Inside a colour-measuring head, one piece must hold spectrometer and lamps in line over a window. Heights count from the case's inner floor, on the measuring axis.

- The print lies 6.5 mm below that floor. It is viewed straight down and lit at about 45° by lamps on a Ø20 circle.
- The lamps face down from a black Ø44 board, 1.6 thick, with a Ø8 hole in its middle for the view and M2 screws at (0, ±18). Its leads leave upward at (18, 0).
- A reference lamp and photocell on the board's back, at (−13.5, 0), need a dark space of at least Ø11 × 4.
- The spectrometer's body is 26 along x, 36 along y and 22 high, and it weighs 45 g. It has two lugs, 9 wide and 2 thick, with holes for M3 screws at (0, ±26), and a Ø10 tube that reaches 8.5 below its seat. The lid's inside is at 49.5.
- Four M3 screws rise 5.5 through the floor on Ø54, at 45°, 135°, 225° and 315°.
- No light from the print may reach the dark space. 1,000 a year.

The light's angle fixes the first height. With the lamp board screwed under a ceiling at 6, its face is 4.4 above the floor and 10.9 above the print. Lamps 10 from the axis then shine in at 42.5°, and their own height brings them nearer to 45°.

Tube, board room and outside share one axis, so the carrier is turned from 6061-T6, Ø62 × 15, and anodised black. The room is Ø46, which gives the board 1 all round and leaves a rim 8 wide with the floor screws in its middle. The ceiling is 9 thick: its 10.04 bore guides the spectrometer's tube over its full 8.5 and keeps the end 0.5 clear of the board.

The dark space is a blind pocket, Ø12 × 5, in that ceiling. The board itself shuts it, and 2.5 of wall parts it from the tube's bore. A Ø10 hole lets the leads up beside the spectrometer.

The part in build123d (millimetres):

```python
"""Optics carrier."""

import math
from dataclasses import dataclass
from build123d import *

LEAD = 0.3  # lead-in chamfers
SLIP = 0.04  # added to the bore that guides the spectrometer's tube
PIN_TRAVEL = 2  # of a dowel along its slot
PITCH = {2: 0.4, 2.5: 0.45, 3: 0.5, 4: 0.7, 5: 0.8, 6: 1, 8: 1.25}
AIR = 0.5
TICK = (5.5, 1, 0.4)  # of a zero mark: length, width, depth
CARRIER, CARRIER_ROOM, CARRIER_CIRCLE, LENS = (62, 15), (46, 6), 54, (10, 4)
LAMP_HOLES = ((0, 18), (0, -18))
LAMP_WIRES = (18, 0)
LAMP_WAY = 10
MONITOR_X, MONITOR_CELL = -13.5, (12, 5)  # a blind pocket over the lamp board, shut by it: diameter, depth
SPECTROMETER_HOLES = ((0, 26), (0, -26))


@dataclass(frozen=True)
class Seat:
    """A round pocket from top down to bottom, opened out from the diameter that was there."""
    d: float
    top: float
    bottom: float
    was: float = 0
    at: tuple = (0, 0)
    fit: bool = False  # H7
    lead: float = 0


@dataclass(frozen=True)
class Rebate:
    """A round step outside diameter d."""
    d: float
    top: float
    bottom: float
    at: tuple = (0, 0)


@dataclass(frozen=True)
class Holes:
    """Holes that go down from points (x, y, z), to depth at full diameter."""
    at: tuple
    d: float
    depth: float
    thread: float = 0  # tapped so deep; d is then the thread
    fine: float = 0  # pitch, if not coarse
    reamed: bool = False
    flat: bool = False  # counterbore or spot face
    sink: float = 0

    pitch = property(lambda h: h.fine or PITCH[h.d])
    drill = property(lambda h: h.d - h.pitch if h.thread else h.d - 0.2 * h.reamed)


@dataclass(frozen=True)
class PinSlot:
    """An H7 slot along x for a dowel that only clocks its piece."""
    at: tuple
    d: float
    top: float
    bottom: float


@dataclass(frozen=True)
class Mark:
    """A zero mark, engraved with a 90 degree point: it runs the way given, out over an edge at x, y."""
    at: tuple
    top: float
    way: tuple

    def along(self, distance):
        return Vector(*self.at, self.top - TICK[2]) + Vector(self.way) * distance


def polar(d, angles, z=0, at=(0, 0)):
    return tuple((at[0] + d / 2 * math.cos(math.radians(a)), at[1] + d / 2 * math.sin(math.radians(a)), z) for a in angles)


def level(points, z):
    return tuple((p[0], p[1], z) for p in points)


def tapped(at, d, thread):
    return Holes(at, d, thread + 2 * PITCH[d], thread)


def revolved(*outline):
    """The solid of an outline of (diameter, z) about z."""
    return Solid.revolve(Face(Wire.make_polygon([(d / 2, 0, z) for d, z in outline])), 360, Axis.Z)


def ring(outside, inside, low, high):
    return revolved((inside, low), (outside, low), (outside, high), (inside, high))


def stepped(start, *steps, bore=False):
    """Outline of diameters that each run up to their z, with a lead-in at every outer corner."""
    way, points = -1 if bore else 1, []
    for k, (d, end) in enumerate(steps):
        ease = [min(LEAD, way * (d - steps[n][0]) / 4) if 0 <= n < len(steps) else LEAD for n in (k - 1, k + 1)]
        points += [(d - 2 * way * ease[0], start), (d, start + ease[0])] if ease[0] > 0 else [(d, start)]
        points += [(d, end - ease[1]), (d - 2 * way * ease[1], end)] if ease[1] > 0 else [(d, end)]
        start = end
    return points


def turned(outside, inside):
    return revolved(*outside, *inside[::-1])


def cutters(cut):
    if isinstance(cut, Seat):
        mouth = [(cut.d, cut.top - cut.lead), (cut.d + 2 * cut.lead + 0.2, cut.top + 0.1)] if cut.lead else [(cut.d, cut.top + 0.1)]
        return [Pos(*cut.at) * revolved((0, cut.bottom), (cut.d, cut.bottom), *mouth, (0, cut.top + 0.1))]
    if isinstance(cut, Rebate):
        return [Pos(*cut.at) * ring(cut.d + 12, cut.d, cut.bottom, cut.top + 2)]
    if isinstance(cut, PinSlot):
        with BuildSketch(Plane((*cut.at, cut.bottom))) as slot:
            SlotCenterToCenter(PIN_TRAVEL, cut.d)
        return [Solid.extrude(slot.sketch.face(), (0, 0, cut.top - cut.bottom + 0.1))]
    if isinstance(cut, Mark):
        start, side, up = cut.along(-TICK[0]), Vector(-cut.way[1], cut.way[0]), Vector(0, 0, 1)
        vee = Face(Wire.make_polygon([start, start + up + side, start + up - side]))
        return [Solid.extrude(vee, cut.along(AIR) - start) + Pos(start) * revolved((0, 0), (2, 1), (0, 1))]
    outline = [(0, -cut.depth - (0 if cut.flat else 0.18 * cut.drill)), (cut.drill, -cut.depth)]
    if cut.drill < cut.d:
        full = cut.thread or cut.depth - 0.6
        outline += [(cut.drill, -full), (cut.d, -full)]
    outline += [(cut.d, (cut.d - cut.sink) / 2), (cut.sink + 1, 0.5)] if cut.sink else [(cut.d, 0.5)]
    return [Pos(*p) * revolved(*outline, (0, 0.5)) for p in cut.at]


def machine(*sides):
    """Cuts the features of each side, a plane and its list, from the part being built."""
    for plane, cuts in sides:
        for cut in cuts:
            add([plane * c for c in cutters(cut)], mode=Mode.SUBTRACT)


TOP, UNDER = Plane.XY, Plane((0, 0, 0), (1, 0, 0), (0, 0, -1))
CARRIER_ANGLES = (45, 135, 225, 315)


def carrier_outline():
    return (stepped(0, CARRIER), stepped(0, CARRIER_ROOM, (LENS[0] + SLIP, CARRIER[1]), bore=True))


CARRIER_CUTS = [(TOP, [tapped(level(SPECTROMETER_HOLES, CARRIER[1]), 3, 7), Holes(level([LAMP_WIRES], CARRIER[1]), LAMP_WAY, CARRIER[1] - CARRIER_ROOM[1] + 0.3)]),
                (UNDER, [tapped(polar(CARRIER_CIRCLE, CARRIER_ANGLES), 3, 7), tapped(level(LAMP_HOLES, -CARRIER_ROOM[1]), 2, 5.5),
                         Holes(((MONITOR_X, 0, -CARRIER_ROOM[1]),), *MONITOR_CELL, flat=True)])]

with BuildPart() as carrier:
    add(turned(*carrier_outline()))
    machine(*CARRIER_CUTS)

result = carrier.part
```
